- Base of a tilting bench microscope of 5.5 kg. The datum is the point where the optical axis meets the bench, with x sideways and y to the rear.
- A pillar, 67 x 15 mm in plan, stands on it at y 42 to 57, on a level seat 19.5 mm above the bench. Its underside has two M5 threads, 10 mm deep, at x ±17, y 48.
- A round lamp 45 mm across stands on the bench, centred on the datum, and is pushed in from the front.
- The instrument tilts back on a hinge at y 49.5. Laid horizontal, the upper part pulls to the rear with 3.1 N m.
- It should not topple on a 10 degree slope in any setting. The base must stay within 120 x 200 mm.
- Dry indoor use, on benches that are not quite flat.
- 300 a year.

The lamp needs the middle of the base and the tilt needs length behind, so the foot is a horseshoe with a tail. The 53 mm gap leaves 4 mm each side of the lamp.

The heel runs out in a spur to y 150. That puts the rear support 150 - 49.5 = 100.5 mm behind the hinge, where a heel ending at y 99 would give 49.5. The slope is hardest to meet when laid flat with the tube raised: I estimate 11 degrees with tube and drawtube right out, to be tested. It then tips over the line from hip to spur, which passes about 19 mm from a centre of gravity some 100 mm up, and 10 degrees takes 18 mm. A spur ending at y 130 would leave only about 12 mm, or 7 degrees. The base is 195 mm long, 5 mm inside its limit.

It is sand cast in brass, since 300 a year does not repay a metal die and weight is useful this low. About 156 cm³ at 8.4 g/cm³ gives 1.3 kg. The heel joins the body with a 6.5 mm radius, which spares the mould a sharp inside corner.

The underside is relieved by 1 mm, so only toes, hips and spur touch the bench and need milling flat. Counterbores 8 mm deep leave 11.5 mm under the screw heads, and M5 x 20 screws enter the pillar by 8.5 mm.

The model, in CadQuery:

```python
"""Foot."""

import cadquery as cq

CLEAR = {1.6: 1.8, 2: 2.3, 2.5: 2.8, 3: 3.4, 4: 4.5, 5: 5.5}
SPOT = {1.6: 3.3, 2: 4.1, 2.5: 5, 3: 6, 4: 7.5, 5: 9.5}  # counterbores
FOOT_W, FOOT_H, TOE_Y, HIP_Y, WAIST_Y = 101, 19.5, -45, 48, 66
HEEL_W, HEEL_Y = 31, 99
SPUR_W, SPUR_Y, SPUR_H = 5, 150, 2.5  # the heel runs out in a spur, which carries the stand when it is laid back
GAP_W, GAP_Y, FOOT_EDGE, SCALLOP_R, PAD_L, PAD_H = 53, 7, 2, 32, 12, 1
PILLAR_Y = 42
PILLAR_T = 15
HINGE_Y = PILLAR_Y + PILLAR_T / 2
PILLAR_SCREWS, PILLAR_GRIP = [(x, HINGE_Y - 1.5) for x in (-17, 17)], 11.5


def upright_edges(y):
    """Selects the edges whose centres lie at this y."""
    return cq.selectors.BoxSelector((-FOOT_W, y - 0.1, 0), (FOOT_W, y + 0.1, FOOT_H))


side = [
    (FOOT_W / 2, TOE_Y),
    (FOOT_W / 2, HIP_Y),
    (33, WAIST_Y - 4),
    (HEEL_W / 2, WAIST_Y),
    (HEEL_W / 2, HEEL_Y),
    (SPUR_W / 2, SPUR_Y),
]
foot = (
    cq.Workplane("XY")
    .polyline(side + [(-x, y) for x, y in reversed(side)])
    .close()
    .extrude(FOOT_H)
)
foot = foot.edges("|Z").edges(upright_edges(WAIST_Y - 4)).fillet(40)
foot = foot.edges("|Z").edges(upright_edges(WAIST_Y)).fillet(6.5)

gap = cq.Workplane("XY").center(0, GAP_Y - 50).slot2D(100 + GAP_W, GAP_W, 90).extrude(FOOT_H)
foot = foot.cut(gap).faces(">Z").edges().chamfer(FOOT_EDGE)

scallop = (
    cq.Workplane("XZ")
    .polyline([(0, FOOT_H), (SCALLOP_R, FOOT_H), (SCALLOP_R - 8, FOOT_H - 8), (0, FOOT_H - 8)])
    .close()
    .revolve(360, (0, 0, 0), (0, 1, 0))
)
foot = foot.cut(scallop)

slope = (
    cq.Workplane("YZ")
    .polyline([(HEEL_Y - FOOT_EDGE, FOOT_H), (SPUR_Y, FOOT_H), (SPUR_Y, SPUR_H)])
    .close()
    .extrude(FOOT_W / 2, both=True)
)
foot = foot.cut(slope)

for start, end in ((TOE_Y + PAD_L, HIP_Y - PAD_L), (HIP_Y + PAD_L / 2, SPUR_Y - PAD_L)):  # pads under toes, hips and spur
    relief = (
        cq.Workplane("XY")
        .center(0, (start + end) / 2)
        .rect(FOOT_W, end - start)
        .extrude(PAD_H)
    )
    foot = foot.cut(relief)

# Clearance holes and counterbores for cheese head screws
screws = cq.Workplane("XY").pushPoints(PILLAR_SCREWS)
foot = foot.cut(screws.circle(CLEAR[5] / 2).extrude(FOOT_H))
foot = foot.cut(screws.circle(SPOT[5] / 2).extrude(FOOT_H - PILLAR_GRIP))

result = foot
```
